- Locates one end of the coil spring that presses a robot's drive wheel to the floor.
- Four per machine (two springs, two ends each), so 40 a year.
- Spring: 34 mm outside, 26 mm inside, closed ends, 51 mm long at rest.
- It stands between two steel sheets 5 mm thick and 55 mm apart, each with a 5.5 mm hole on the spring's axis. Only the sheet's far side is open to a tool once the spring is in.
- The sheets tilt by up to 5° to each other as the wheel moves.
- Greatest spring force: about 470 N. Floor dust, dry.

The spring leaves 55 − 51 = 4 mm for two seats, so each has a flange of 2 mm. At 36 mm across it supports the whole end coil, and 470 N on that ring is only about 1.2 MPa.

A spigot of 25 mm enters the spring with 0.5 mm of play all round and keeps it from walking sideways when the sheets tilt. It is 6 mm long, enough to hold the end coil, and its 1 mm chamfer guides the spring on.

An M5 thread runs through the full 8 mm. The screw comes from the sheet's far side, and an M5×12 finds 7 mm of thread behind 5 mm of steel.

The piece is round with one hole on its axis: a short turning job from 6061-T6 bar, with the same part at both ends of the spring.

The model, in build123d:

```python
"""Spring seat."""

import math
from collections import namedtuple
from build123d import *

CUT = Mode.SUBTRACT
PITCH = {2: 0.4, 3: 0.5, 4: 0.7, 5: 0.8, 6: 1, 8: 1.25, 10: 1.5, 12: 1.75}
Drilling = namedtuple("Drilling", "kind d depth at way pitch")


def holes(kind, d, depth, spots, plane=Plane.XY, pitch=None):
    """Holes that go into `plane`: through, flat (-bottomed), reamed, sunk (for a countersunk head), tapped or tapped through."""
    return [Drilling(kind, d, depth, plane.from_local_coords((x, y, 0)), -plane.z_dir, pitch or PITCH.get(d)) for x, y in spots]


def drilled(drillings):
    """What these holes take away. A blind thread is drilled three pitches deeper."""
    solids = []
    for hole in drillings:
        outline = [(hole.d / 2, 0), (hole.d / 2, hole.depth), (0, hole.depth)]
        if hole.kind in ("tapped", "reamed"):
            core, floor = ((hole.d - hole.pitch) / 2, hole.depth + 3 * hole.pitch) if hole.kind == "tapped" else (hole.d / 2 - 0.1, hole.depth + 1)
            outline[2:] = [(core, hole.depth), (core, floor), (0, floor + core * math.tan(math.radians(20)))]
        if hole.kind == "sunk":
            outline = [(hole.d / 2, 0), (0, hole.d / 2)]
        face = Face(Wire.make_polygon([(r, 0, z) for r, z in [(0, 0), *outline]]))
        solids.append(Plane(hole.at, z_dir=hole.way).location * Solid.revolve(face, 360, Axis.Z))
    return solids


def level(z, facing=1):
    """The plane at that height, facing up or down."""
    return Plane((0, 0, z), x_dir=(1, 0, 0), z_dir=(0, 0, facing))


def chamfered(*points):
    """An outline (radius, z); a third number is the chamfer on that corner."""
    out = []
    for k, point in enumerate(points):
        here = Vector(point[:2])
        for other in (points[k - 1], points[(k + 1) % len(points)]) if point[2:] else ():
            out.append(tuple(here + (Vector(other[:2]) - here).normalized() * point[2])[:2])
        out += [] if point[2:] else [point]
    return out


SPRING_WIRE = 4
SPRING_D = 34
SEAT_FLANGE = 2
SEAT_HEIGHT = 8


def spring_seat_outline():
    spigot, rim = SPRING_D / 2 - SPRING_WIRE - 0.5, SPRING_D / 2 + 1
    return chamfered((0, SEAT_HEIGHT), (spigot, SEAT_HEIGHT, 1), (spigot, SEAT_FLANGE), (rim, SEAT_FLANGE, 0.3), (rim, 0, 0.3), (0, 0))


def spring_seat_holes():
    return holes("tapped through", 5, SEAT_HEIGHT, [(0, 0)], level(SEAT_HEIGHT))


outline = spring_seat_outline()
drillings = spring_seat_holes()

with BuildPart() as piece:
    with BuildSketch(Plane.XZ):
        Polygon(*outline, align=None)
    revolve(axis=Axis.Z)
    for hole in drilled(drillings):
        add(hole, mode=CUT)

result = piece.part
```
